A planetary reducer has to be mounted on a 3 mm steel wall, with its shaft passing through a 120 mm hole into an oil-filled chain case behind; its flange is 142 mm square and 15 mm thick, with a pilot of 110 mm diameter and 8 mm length and four M10 screws on a 165 mm circle at 45°. Measured from the shaft's axis, the box's floor is 103 mm below, a cross tube on that floor has its top 83 mm below and its near side 59 mm to one side, and the chain case's top is 90 mm above. At worst the mount takes 540 N m of torque and a chain pull of 10.4 kN acting 66 mm beyond the flange's face, no oil may pass it, and 60 are made a year.

The chain pull makes 10.4 × 66 = 690 N m, which would bend a 3 mm wall. I therefore use a 12 mm S235 plate and let it stand on the floor and reach up to the case's top, so that both help the wall to take the moment. A notch lets it sit on the cross tube as well, with 1 mm free at the tube's side.

The outline, 160 × 193 mm, is laser-cut. It leaves at least 9 mm beyond each side of the reducer's flange.

The 110 mm bore is finished by milling and carries the radial pull on the pilot. The screws see about 690 / 0.117 / 2 = 2.9 kN each from the moment. Their threads run right through the plate, and the wall behind closes the holes. For that the plate, which is welded to wall and floor, also needs an unbroken seam round the wall's 120 mm hole, on the 5 mm of plate that shows there beyond the bore; otherwise oil would creep between plate and wall to the threads.

A milled groove between 119 and 125 mm diameter, 1.5 mm deep, takes a 120 × 2 O-ring and squeezes it by a quarter.

The model, in CadQuery:

```python
"""Reducer pad."""

import cadquery as cq

FLOOR_Z = 300
TUB_T = 2
IN_Z = FLOOR_Z + TUB_T
TUBE_W = 40
TUBE_H = 20
CASE_TOP = 495
DRIVE_Y = 79
DRIVE_Z = 405
PAD = 160
PAD_R = 10
PAD_T = 12
REDUCER_PILOT = 110
REDUCER_PCD = 165
ORING_D = 122
GROOVE_W = 3
GROOVE_DEPTH = 1.5


def pad_outline():
    """The reducer's pad stands on the floor, over the middle crossmember, and reaches the case's top, so that both take the chains' moment."""
    half, low, high = PAD / 2, IN_Z - DRIVE_Z, CASE_TOP - DRIVE_Z
    step, over = TUBE_W / 2 + 1 - DRIVE_Y, low + TUBE_H
    points = [(step, low), (half, low), (half, high), (-half, high), (-half, over), (step, over)]
    return (
        cq.Sketch()
        .polygon(points + points[:1])
        .vertices(">Y")
        .fillet(PAD_R)
        .reset()
        .vertices(cq.selectors.NearestToPointSelector((step, over, 0)))
        .fillet(1)
        .reset()
    )


groove = (
    cq.Workplane("XY")
    .circle((ORING_D + GROOVE_W) / 2)
    .circle((ORING_D - GROOVE_W) / 2)
    .extrude(GROOVE_DEPTH)
)

pad = (
    cq.Workplane("XY")
    .placeSketch(pad_outline())
    .extrude(PAD_T)
    .faces(">Z")
    .workplane(origin=(0, 0, PAD_T))
    .hole(REDUCER_PILOT)
    .polarArray(REDUCER_PCD / 2, 45, 360, 4)
    .hole(10)
    .cut(groove)
)

result = pad
```
